A dispensing stand needs a post on which a clamp carries the outlet at any height.

Heights are from the machined seat on the stand's foot.
- Foot: M10 × 1.5 thread, 18.5 mm long and open below, in a flat seat 16 mm across. The post must pull down square on the seat.
- Clamp: takes standard 12 mm laboratory rod and is 27 mm high. Its centre travels from 81.5 to 224.5 mm, and it slides on from the top.
- Load: 3 N pressed down on the outlet, 129 mm to one side.
- It is fitted once, hard, with an ordinary spanner.
- Wiped with 70% ethanol; salt media may drip on it.
- 3,000 a year.

The clamp wants 12 mm rod, so bright 303 bar at that size needs turning only at its ends. Stainless needs no coating for the clamp screw to scratch. Salt drips must be wiped off, though, because 303 can pit.

With the clamp's centre at 224.5 mm its top is at 238 mm. I make the post 255 mm high, which leaves some rod showing at the highest setting. A chamfer at the top leads the clamp on.

The load is small: 3 × 129 = 387 N mm, or about 8 MPa even at the 7.8 mm relief by the thread. Stiffness is ample too.

The threaded end is 16 mm long, short of the 18.5 mm hole, so it doesn't stick out below. A relief 3 mm long and 7.8 mm across lets the 12 mm shoulder reach the seat, and the shoulder squares the post.

Two flats, 10 mm across, take a spanner between 19 and 31 mm up. The clamp's lowest edge is at 68 mm, so it never runs onto them.

The model, in CadQuery:

```python
"""Upright."""

import cadquery as cq

BOTH = (1, -1)
ROD_D, ROD_L, ROD_THREAD, ROD_THREAD_L, ROD_RELIEF, ROD_FLATS = 12, 255, 10, 16, 3, (10, 19, 31)  # laboratory rod 12, M10 foot


def turned(*profile):
    """A round piece from its corners (diameter, z)."""
    return (
        cq.Workplane("XZ")
        .polyline([(d / 2, z) for d, z in profile])
        .close()
        .revolve(360, (0, 0, 0), (0, 1, 0))
    )


def upright_profile():
    relief = ROD_THREAD - 2.2
    return [(relief, -ROD_THREAD_L), (ROD_THREAD, 1.1 - ROD_THREAD_L), (ROD_THREAD, -ROD_RELIEF), (relief, -ROD_RELIEF), (relief, 0), (ROD_D, 0), (ROD_D, ROD_L - 1), (ROD_D - 2, ROD_L)]


across, low, high = ROD_FLATS
flats = (
    cq.Workplane("XY", origin=(0, 0, low))
    .pushPoints([(0, a * (across + ROD_D) / 2) for a in BOTH])
    .rect(ROD_D, ROD_D)
    .extrude(high - low)
)
rod = turned((0, -ROD_THREAD_L), *upright_profile(), (0, ROD_L)).cut(flats)

result = rod
```
